- This part is the hinge between the two blades of a hand cable cutter.
- Datum: z = 0 is the fixed blade's shear face, on the hinge axis.
- Fixed blade: z = -5.5 to 0, bore 10 mm.
- Moving blade: in front of it, 5.5 mm thick, bore 10 mm. It turns freely by hand and under load.
- The gap between the blade faces must stay between 0.05 and 0.2 mm when the joint is tight.
- Load: about 8 kN across the axis, in opposite directions in the two blades.
- A repair bench must be able to take it out with ordinary keys.
- Open space in front and behind. Rain and grit.
- Quantity: 10,000 a year.

Tightening must not close the blade gap, so a solid length has to set it. The shank is ground to 11.1 mm between the head and a shoulder: two 5.5 mm blades and 0.1 mm of clearance. An M8 lock nut pulls a washer against the shoulder, which keeps it from squeezing the blades. It gets 8 Nm; more could sink the shoulder into the washer.

The shank is 9.97 mm in diameter, 0.03 mm under the bores. Shear is 8,000 / 78 = 103 MPa, and pressure on each blade is about 145 MPa, so strength is ample. I head it from 42CrMo4 wire, harden it to 42 HRC and grind the shank.

The 14.5 mm head is plain and round. A 4 mm hexagon socket, 3 mm deep, in the threaded tip holds the bolt while the nut is turned, so both keys work from the back. The thread ends at z = -18, past the nut.

The model, in CadQuery:

```python
"""Blade bolt. The nut clamps the washer on the shank's shoulder, so the ground shank alone sets the gap between the blades. A key in the tip holds it meanwhile."""

import math

import cadquery as cq

BLADE_T, SHEAR_GAP = 5.5, 0.1
BLADE_FRONT = SHEAR_GAP + BLADE_T
RUN = 0.03  # play of a ground pin in its bore
BOLT_D = 10
BOLT_HEAD_D, BOLT_HEAD_H = 14.5, 6
BOLT_THREAD = 8
BOLT_END = -18
BOLT_SOCKET = (4, 3)

head, shank, thread, top = BOLT_HEAD_D / 2, (BOLT_D - RUN) / 2, BOLT_THREAD / 2, BLADE_FRONT + BOLT_HEAD_H
bolt = (
    cq.Workplane("XZ")
    .polyline([(0, top), (head, top), (head, BLADE_FRONT), (shank, BLADE_FRONT), (shank, -BLADE_T), (thread, -BLADE_T),
               (thread, BOLT_END + 0.8), (thread - 0.8, BOLT_END), (0, BOLT_END)])
    .close()
    .revolve(360, (0, 0), (0, 1))
    .faces(">Z").edges().fillet(0.6)
)
socket = (
    cq.Workplane("XY", origin=(0, 0, BOLT_END))
    .polygon(6, BOLT_SOCKET[0] / math.cos(math.pi / 6))
    .extrude(BOLT_SOCKET[1])
)

result = bolt.cut(socket)
```
